A small toggle clamp's arm is made as two mirrored halves that meet on its middle plane, and this is the left one, needed 8,000 times a year. From the arm's pivot, a 3.15 mm pin, a second 3.15 mm pin lies 10.3 mm ahead and pushes this half down with 874 N, while an M5 spindle that can be set anywhere from 24.5 to 43.6 mm ahead pushes it up with 207 N at the far end. The tail works between plates 2.05 mm from the middle plane, a stop edge lands on its top 3.3 mm above the pins' line, and washers with lips 5.05 mm from the plane straddle the spindle's stretch, all in coolant mist.

The arm must be thin at its tail and open round the spindle, so each half is a 1.9 mm strip with a joggle. The tails lie together and are spot welded; further out the sides stand 2.8 mm from the middle, making a 5.6 mm slot for the M5 spindle. A turned-in nose narrows the slot's end to under 2 mm, so the spindle can't slide out.

The worst section is at the second pin's hole. There the half sees 206.5 × 33.3 = 6,880 N mm, and with the 8 mm depth less the hole that gives about 433 MPa. Half-hard 304, with a yield of 760 MPa, carries it. That temper dislikes sharp folds, so all three bends are only 35°.

The outside face is 4.7 mm from the middle, inside the washers' lips. A progressive die makes the blank and bends, and the pin holes are reamed through both halves after welding so that they line up.

CAD program (CadQuery, mm):

```python
"""Arm left."""

import math
import cadquery as cq

ARM_PIVOT = cq.Vector(21.9, 22.0)
CRANK = 10.3  # arm pivot to link rivet
SHEET = 1.9  # 14 gauge
BEND_R = 1.9
PIVOT_HOLE = 3.2
ARM_HEIGHT = 8.0
ARM_UNDERSIDE = 17.3
ARM_REACH = 25.9
SLOT_WIDTH = 5.6
SLOT_INNER, SLOT_LENGTH = -2.6, 19.1  # where the spindle meets the joggle, and its travel to the nose
JOGGLE_ANGLE, NOSE_ANGLE = 35, 35  # shallow bends, for half-hard strip
TAIL_TAPER_X = 15
WELD_X, WELD_D, WELD_DENT = 4.4, 2.4, 0.15
M5 = 5


def sin(degrees):
    return math.sin(math.radians(degrees))


def cos(degrees):
    return math.cos(math.radians(degrees))


def tan(degrees):
    return math.tan(math.radians(degrees))


def polar(length, lean):
    """A step that leans rearward from upright."""
    return cq.Vector(length * sin(lean), length * cos(lean))


def lean_of(step):
    return math.degrees(math.atan2(step.x, step.y))


def tangent_point(start, centre, radius, side):
    """Where a line from start touches a circle; side 1 passes it on the left."""
    step = centre - cq.Vector(*start)
    return centre + polar(radius, lean_of(step) - side * (90 + math.degrees(math.asin(radius / step.Length))))


ARM_TOP = ARM_UNDERSIDE + ARM_HEIGHT - ARM_PIVOT.y  # over the pivot
ARM_BOTTOM = ARM_TOP - ARM_HEIGHT
ARM_SIDE = (SLOT_WIDTH + SHEET) / 2
SLOT_OUTER = SLOT_INNER - SLOT_LENGTH
JOGGLE_APEX = SLOT_INNER + (M5 + SHEET) / 2 / sin(JOGGLE_ANGLE)
NOSE_APEX = SLOT_OUTER - (M5 + SHEET) / 2 / sin(NOSE_ANGLE)
NOSE_TIP = SHEET / 2 * sin(NOSE_ANGLE) - ARM_REACH
ARM_LINE = [(x - ARM_PIVOT.x, across) for x, across in (
    (ARM_PIVOT.x + ARM_TOP, SHEET / 2), (JOGGLE_APEX - SHEET / 2 / tan(JOGGLE_ANGLE), SHEET / 2), (JOGGLE_APEX - ARM_SIDE / tan(JOGGLE_ANGLE), ARM_SIDE),
    (NOSE_APEX + ARM_SIDE / tan(NOSE_ANGLE), ARM_SIDE), (NOSE_TIP, (NOSE_TIP - NOSE_APEX) * tan(NOSE_ANGLE)))]
# from the middle line to the outer face, in half sheets, mitred at the bends
ARM_MITRES = [(0, 1), (tan(JOGGLE_ANGLE / 2), 1), (tan(JOGGLE_ANGLE / 2), 1),
              (-tan(NOSE_ANGLE / 2), 1), (-sin(NOSE_ANGLE), cos(NOSE_ANGLE))]


def edges_at(points):
    """A filter for the upright edges that stand on the given points."""
    return lambda edge: any(math.hypot(edge.Center().x - x, edge.Center().y - y) < 0.01 for x, y in points)


def bent_strip():
    """A strip of one thickness, bent along its middle line."""
    half = SHEET / 2
    outer = [(x + half * dx, y + half * dy) for (x, y), (dx, dy) in zip(ARM_LINE, ARM_MITRES)]
    inner = [(x - half * dx, y - half * dy) for (x, y), (dx, dy) in zip(ARM_LINE, ARM_MITRES)]
    return (
        cq.Workplane("XY")
        .polyline(outer + inner[::-1]).close()
        .extrude(ARM_HEIGHT, both=True)
        .edges("|Z").filter(edges_at([outer[1], inner[2], inner[3]])).fillet(BEND_R)
        .edges("|Z").filter(edges_at([inner[1], outer[2], outer[3]])).fillet(BEND_R + SHEET)
    )


def arm_outline(length):
    """An arm half from the side, about its pivot."""
    taper = (TAIL_TAPER_X - ARM_PIVOT.x, ARM_BOTTOM)
    touch = tangent_point(taper, cq.Vector(0, 0), ARM_TOP, -1)
    return (
        cq.Workplane("XZ")
        .moveTo(-length, ARM_TOP)
        .lineTo(-length, ARM_BOTTOM)
        .lineTo(*taper)
        .lineTo(touch.x, touch.y)
        .threePointArc((ARM_TOP, 0), (0, ARM_TOP))
        .close()
    )


def make_arm_right():
    """Half of the U-bar: tail, joggle, slot side and turned-in nose. The origin is the arm's pivot."""
    side = arm_outline(ARM_PIVOT.x + ARM_REACH + 1).extrude(SLOT_WIDTH, both=True)
    holes = (
        cq.Workplane("XZ")
        .pushPoints([(0, 0), (-CRANK, 0)])
        .circle(PIVOT_HOLE / 2)
        .extrude(SLOT_WIDTH, both=True)
    )
    # dent of the spot weld that joins the two tails
    dent = (
        cq.Workplane("XZ", origin=(WELD_X - ARM_PIVOT.x, SHEET, ARM_TOP - ARM_HEIGHT / 2))
        .circle(WELD_D / 2)
        .extrude(WELD_DENT)
    )
    return bent_strip().intersect(side).cut(holes).cut(dent)


result = make_arm_right().mirror("XZ")
```
